An exoskeleton's telescopic shank needs a sleeve at the lower end of its 25 mm outer tube, to guide the 20 mm inner tube and to carry a hand-tightened clamp nut. From the outer tube's end as datum, a 3 mm radial key must be held 17 mm up, where it passes through the tube into a keyway, and a slit plastic collet of 27 mm outside diameter needs a flat seat 23 mm below, with a 2.5 mm pin on a radius of 12.2 mm, opposite the key, to stop it turning. The nut has an M30 × 1 thread and starts 16 mm above that seat; the inner tube pushes sideways with up to 1.6 kN at the knee drive's peak, the shank works in rain and dust, and 100 sleeves are needed a year.

Everything but the two pin holes is round about one axis, so I turn the sleeve from 6061 bar and ream the holes afterwards.

It is 46 mm long. The upper 23 mm is bored 25.1 mm and bonded to the outer tube, whose end meets a step. Below that, a 20.2 mm bore guides the inner tube over another 23 mm. The side force gives 1,600 / (20 × 23) = 3.5 MPa there, low enough for a surface that slides only when the length is set.

The outside is 32 mm round the key, which gives its pressed hole of 2.98 mm some depth, and tapers to 30 mm. A waist of 28 mm lets the threading tool run out. M30 × 1 then runs to the end and gives the nut 16 mm of engagement. The flat end is the collet's seat, with a hole 6 mm deep for its pin. Anodising protects the sleeve outdoors.

The part in FreeCAD (millimetres):

```python
"""Collar sleeve. Z runs down the shank from the sleeve's upper end, so the outer tube ends at Z = 23.
TUBE_TO and COLLAR_AT are measured down from the knee's axis."""

import FreeCAD as App
import Part
from FreeCAD import Vector

TUBE_TO = 320
UPPER_D = 25
LOWER_D = 20
COLLAR_AT = 297
SLEEVE_L = 46
COLLAR_THREAD = 30
COLLET_KEY = (12.2, 0)
COLLAR_R = 16
COLLAR_BAND = 11
COLLAR_WAIST = (25, 28)
KEY_AT = 6
KEY_PIN = 3
PRESSED = {3: 2.98, 4: 3.98, 5: 4.98, 10: 9.98}  # undersize holes, for pins that must sit tight


def turned(profile):
    """A body of revolution about Z from (radius, z) corners."""
    points = [Vector(r, 0, z) for r, z in profile]
    face = Part.Face(Part.makePolygon(points + points[:1]))
    return face.revolve(Vector(0, 0, 0), Vector(0, 0, 1), 360)


thread, seat, lip = COLLAR_THREAD / 2, UPPER_D / 2 + 0.05, TUBE_TO - COLLAR_AT

# M30 x 1
sleeve = turned([
    (seat, 0), (COLLAR_R - 0.5, 0), (COLLAR_R, 0.5), (COLLAR_R, COLLAR_BAND),
    (thread, COLLAR_WAIST[0]), *[(thread - 1, z) for z in COLLAR_WAIST], (thread, COLLAR_WAIST[1]),
    (thread, SLEEVE_L - 0.8), (thread - 0.8, SLEEVE_L),
    (LOWER_D / 2 + 0.1, SLEEVE_L), (LOWER_D / 2 + 0.1, lip), (seat, lip),
])
collet_hole = Part.makeCylinder(2.5 / 2, 6, Vector(*COLLET_KEY, SLEEVE_L - 6))
pin_hole = Part.makeCylinder(PRESSED[KEY_PIN] / 2, COLLAR_THREAD, Vector(0, 0, KEY_AT), Vector(-1, 0, 0))

result = sleeve.cut(collet_hole).cut(pin_hole)
Part.show(result)
```
